This shaft pushes, rolls and carries a sample tool in ultra-high vacuum. It is 423.5 mm long; measure from its rear end.

- Rear: sits 18 mm deep in a rotor socket of 20.04 mm bore. Three screw points of Ø2.5, 120° apart, enter at 9 mm.
- Stop collar, same bore: three points in line with those, at 68.5 mm. At the end of the stroke it takes up to 500 N along the shaft.
- Guide: three rollers with a groove radius of 10.2 mm run on it from 100.6 to 400.6 mm, at about 25 N each.
- Front: takes a spigot of Ø16.46, 22 mm long, held by a countersunk M2.5 screw at 413.5 mm. The spigot is hollow, with a Ø6 vent hole opposite the screw.
- Inside: a Ø6 shaft with clips of Ø11 turns freely.

It carries 2 N m and 50 N. Droop matters, so keep it stiff and light. No gas may be trapped. Bake at 230 °C, 60 a year.

Stiffness for little weight means a tube: Ø19.99 outside and Ø16 inside, from drawn 316L. Torque hardly loads it: 2,000 N mm × 10 / 9,274 mm⁴ = 2.2 MPa.

The rollers are set to this diameter, so it has to be even. Centreless grinding does that, and it asks for one diameter over the whole length with no shoulders. Rotor and collar are therefore located by screw points in Ø2.7 holes. At 2 N m each of the three points takes 2 / 0.01 / 3 = 67 N. The collar's points take more, 500 / 3 = 167 N each at the end of the stroke. On the 2 mm wall that is 167 / (2.5 × 2) = 33 MPa, where 316L yields at 170 or more.

At the front the bore is opened to Ø16.5 for 23 mm, true to the outside, so the spigot centres there and has 1 mm to spare at its end.

Every hole stays off the rollers' track. Two Ø4 cross holes at 36 and 56 mm vent the rear, and a Ø6 hole at 413.5 mm vents the front, opposite the countersunk screw seat.

The part in build123d (millimetres):

```python
"""Outer shaft, along z from its rear end at z = 0.

Names in _X and _XS are stations on the whole rod, counted from its flange face: the shaft's rear end lies at OUTER_X = -406.
"""

from build123d import *

STROKE = 300
EDGE = 0.3
LEAD_IN = 0.5
SLIDE_FIT = 0.01  # the rollers' track lies so much under 20 mm (g5)
SCREW_PLAY = 0.2  # close clearance holes, ISO 273
DOG_D = 2.5
NOSE_SCREW_M, NOSE_SCREW_L, NOSE_SCREW_HEAD_D = NOSE_SCREW = 2.5, 6, 4.7  # DIN 963
HEAD_RIM = 0.2
OUTER_D, OUTER_END_X = 20, 17.5
TRACK_D = OUTER_D - SLIDE_FIT  # the guide rollers run on it: ground centreless to g5, so it varies by 0.009 at most
OUTER_BORE = 16
NEAR_SIDE = 180
FAR_SIDE = 0
VENT_D, VENT_X = 6, 7.5
REAR_VENT_D, REAR_VENT_XS = 4, (-370, -350)  # behind the rollers' track
DOG_HOLE_D = DOG_D + SCREW_PLAY  # rotor and stop collar are pinned by their screws' points
NOSE_SEAT_D, NOSE_SEAT_L = 16.5, 23  # bored in the outer shaft
NOSE_SCREW_R = OUTER_D / 2 - 0.3
THIRDS = (0, 120, 240)
CAGE_FRONT_X = -2
CAGE_L = 28
CAGE_X = CAGE_FRONT_X - CAGE_L
BUFFER_T = 2.5
FRONT_BUFFER_X = CAGE_X - STROKE - BUFFER_T
STOP_SCREW_Z = 4.5
STOP_LEDGE_Z = 9.5
STOP_X = FRONT_BUFFER_X - STOP_LEDGE_Z
FRONT_RING_XS = (-446, -423)
MAGNET_L = 20
DRUM_MARGIN = 5
RIM_MARGIN = 6
DRUM_LAND = 1
FRONT_ROTOR_X = FRONT_RING_XS[0] - MAGNET_L / 2 - DRUM_MARGIN
REAR_COVER_L = DRUM_MARGIN + MAGNET_L + RIM_MARGIN
FRONT_COVER_L = REAR_COVER_L + FRONT_RING_XS[1] - FRONT_RING_XS[0]
FRONT_DRUM_L = FRONT_COVER_L + DRUM_LAND
FRONT_HUB_L = 18
OUTER_X = FRONT_ROTOR_X + FRONT_DRUM_L
OUTER_L = OUTER_END_X - OUTER_X
DOG_SCREW_XS = (OUTER_X + FRONT_HUB_L / 2, STOP_X + STOP_SCREW_Z)
UP = (Align.CENTER, Align.CENTER, Align.MIN)


def radial(r, z, angles):
    """Places on a circle, their z pointing outward and their x along the axis."""
    return [Rot(0, 0, a) * Pos(r, 0, z) * Rot(0, 90, 0) for a in angles]


def half_section(*corners):
    """Half the section of a turned piece, from (diameter, z) corners."""
    with BuildSketch(Plane.XZ) as section:
        with BuildLine():
            Polyline([(d / 2, z) for d, z in corners], close=True)
        make_face()
    return section.sketch


def rims(piece, *circles):
    """The round edges of a piece at the given (diameter, z)."""
    return [e for e in piece.edges().filter_by(GeomType.CIRCLE)
            if any(abs(2 * e.radius - d) < 1e-4 and (e.arc_center - Vector(0, 0, z)).length < 1e-4 for d, z in circles)]


def countersunk_hole(screw, depth):
    """The room of a clearance hole with a 90 degree seat for a head whose top lies at z = 0."""
    m, _, head_d = screw
    clear, mouth = m + SCREW_PLAY, head_d + 2 * (HEAD_RIM + LEAD_IN)
    with BuildPart() as hole:
        revolve(half_section((0, LEAD_IN), (mouth, LEAD_IN), (clear, LEAD_IN - (mouth - clear) / 2), (clear, -depth), (0, -depth)), Axis.Z)
    return hole.part


seat = countersunk_hole(NOSE_SCREW, NOSE_SCREW_L)
with BuildPart() as shaft:
    revolve(half_section((OUTER_BORE, 0), (TRACK_D, 0), (TRACK_D, OUTER_L), (NOSE_SEAT_D, OUTER_L),
                         (NOSE_SEAT_D, OUTER_L - NOSE_SEAT_L), (OUTER_BORE, OUTER_L - NOSE_SEAT_L)), Axis.Z)
    chamfer(rims(shaft, (TRACK_D, 0), (OUTER_BORE, 0), (NOSE_SEAT_D, OUTER_L)), EDGE)
    with Locations(radial(0, VENT_X - OUTER_X, [NEAR_SIDE])):
        Cylinder(VENT_D / 2, OUTER_D, align=UP, mode=Mode.SUBTRACT)
    with Locations(radial(NOSE_SCREW_R, VENT_X - OUTER_X, [FAR_SIDE])):
        add(seat, mode=Mode.SUBTRACT)
    for x in REAR_VENT_XS:
        with Locations(radial(0, x - OUTER_X, [NEAR_SIDE])):
            Cylinder(REAR_VENT_D / 2, 2 * OUTER_D, mode=Mode.SUBTRACT)
    for x in DOG_SCREW_XS:
        with Locations(radial(0, x - OUTER_X, THIRDS)):
            Cylinder(DOG_HOLE_D / 2, OUTER_D, align=UP, mode=Mode.SUBTRACT)

result = shaft.part
```
